In a strain wave joint the cam pushes the rotor along its axis. The front ball bearing's outer ring must be held so that the rotor cannot shift.
- Bearing 30 × 42 × 7: the outer ring's flat face runs from 38.4 to 41.4 mm diameter, where a 0.3 mm chamfer begins. The seal and the turning inner ring, 33.6 mm outside, must not be touched.
- The bearing's housing has an M44 × 0.75 internal thread, from 4 mm to 1 mm behind that face. A relief of 44.2 mm diameter follows, to 0.3 mm in front of the face.
- A rotor collar turns 6 mm behind the face, and a 33 mm neck turns inside.
- Thrust 300 N either way.
- Tightened from behind, with the bearing already in place.
- 1,500 pieces a year.

A ring nut presses evenly all round and needs only 4 mm of height, which leaves 2 mm to the turning collar. It is turned and threaded from 7075 tube, then tumbled.

The front face is recessed by 0.5 mm inside 39 mm diameter. The nut therefore bears on the outer ring alone, between 39 and 41.4 mm, and stays off the seal. Over that ring 300 N is only 300 / (π / 4 × (41.4² − 39²)) = 2.0 MPa. The 35 mm bore clears the neck by 1 mm and the bearing's inner ring by 0.7 mm.

There is no room for a hexagon, so two blind holes of 2 mm on a 39 mm circle take a face spanner. They are 2.2 mm deep and do not break through to the bearing side. The nut goes in with threadlocker, so that it cannot work loose toward the turning collar.

The part in build123d (millimetres):

```python
"""Bearing nut. Clamps the front bearing's outer ring, so that the cam's thrust cannot shift the rotor.

Names that end in _Z are levels above the joint's rear face. The part's own z = 0 is the nut's rear face, with the spanner holes; the bearing's face lies at z = 4.
"""

import math
from build123d import *

def polar(r, angle):
    return r * math.cos(math.radians(angle)), r * math.sin(math.radians(angle))


def circle(d, count, first=0):
    """Evenly spaced places on a bolt circle."""
    return [polar(d / 2, first + 360 * k / count) for k in range(count)]


COVER_H = 10.5
HOUSING_H = 42
PLATE_H = 3.5
HOUSING_Z = COVER_H
PLATE_Z = HOUSING_Z + HOUSING_H
BRIM_Z = PLATE_Z + PLATE_H
LEAD = 0.3
FRONT_Z = BRIM_Z + 2
PLATE_LIP_D = 39
NUT_D = 44
NUT_BORE_D = 35
NUT_Z = FRONT_Z - 4
NUT_SPANNER = circle(39, 2)
SPANNER_D = 2
SPANNER_DEPTH = 2.2
RELIEF_H = 0.55
BEARING_NUT = [(NUT_BORE_D, NUT_Z, LEAD), (NUT_D, NUT_Z, RELIEF_H), (NUT_D, FRONT_Z, RELIEF_H), (PLATE_LIP_D, FRONT_Z), (PLATE_LIP_D, FRONT_Z - 0.5), (NUT_BORE_D, FRONT_Z - 0.5)]
UP = (Align.CENTER, Align.CENTER, Align.MIN)


def section(outline, zero=0):
    """The half section of a turned piece whose origin lies at the level zero."""
    with BuildSketch() as half:
        Polygon(*[(d / 2, z - zero) for d, z, *_ in outline], align=None)
        for d, z, size in (corner for corner in outline if len(corner) == 3):
            vertex = half.vertices().sort_by_distance((d / 2, z - zero))[0]
            chamfer(vertex, size) if size > 0 else fillet(vertex, -size)
    return Plane.XZ * half.sketch


def bore(places, d, z, depth):
    """Holes from the face z: downward, or upward if the depth is negative."""
    with Locations([(x, y, min(z, z - depth)) for x, y in places]):
        Cylinder(d / 2, abs(depth), align=UP, mode=Mode.SUBTRACT)


with BuildPart() as nut:
    revolve(section(BEARING_NUT, NUT_Z))
    bore(NUT_SPANNER, SPANNER_D, 0, -SPANNER_DEPTH)

result = nut.part
```
